- Pivot of the rear door on a small diving housing; 200,000 a year.
- Datum: the middle of the hinge. The body's plastic knuckle reaches 13.4 mm to each side, with a 2.2 mm bore, and must turn freely.
- The door's two plastic knuckles run from 13.6 to 28.0 mm on each side, with 2.1 mm bores.
- The pin must stay put in the door without glue or a second part, and may not stand out at either end.
- It goes in from one end on the assembly line, through all three knuckles.
- Load: about 32 N from the door's gasket, all the time the door is shut.
- Salt water, with no care afterwards.

Salt water and no care call for stainless steel. I take 304, which can still pit in the sea, so it needs a salt-water test. A 2 mm pin turns freely in the 2.2 bore and slides through the 2.1 ones. The load crosses at two narrow gaps, so shear is 32 / 2 / 3.14 = 5 MPa.

The length is 56 mm, flush with the door's outer knuckles.

To hold it, I knurl only the last 3.5 mm, to a mean of 2.11 mm with teeth that stand about 0.1 prouder and bite into the plastic. The plain part passes all three knuckles by hand and only the end needs a press. A knurl along the whole pin would cut up the body's running bore on its way through. The leading end has a 0.3 mm chamfer to find the next hole.

Cold formed from wire with a rolled knurl, it needs no turning.

The model, in FreeCAD:

```python
"""Hinge pin, along z from its leading end at z = 0 to the knurl; the middle of the hinge is at z = 28."""

import FreeCAD as App
import Part
from FreeCAD import Vector

hinge_l = 56
pin_d = 2
knurl_l = 3.5
pin_tight = 2.1
knurl_d = pin_tight + 0.01  # drawn at its mean diameter: the teeth stand 0.1 prouder all round and bite into the hole

length = hinge_l
knurl = knurl_l

pin = Part.makeCylinder(pin_d / 2, length - knurl)
leading_edges = [e for e in pin.Edges if e.BoundBox.ZMax < 0.01]
pin = pin.makeChamfer(0.3, leading_edges)

knurled_end = Part.makeCylinder(knurl_d / 2, knurl, Vector(0, 0, length - knurl))

result = pin.fuse(knurled_end).removeSplitter()
Part.show(result)
```
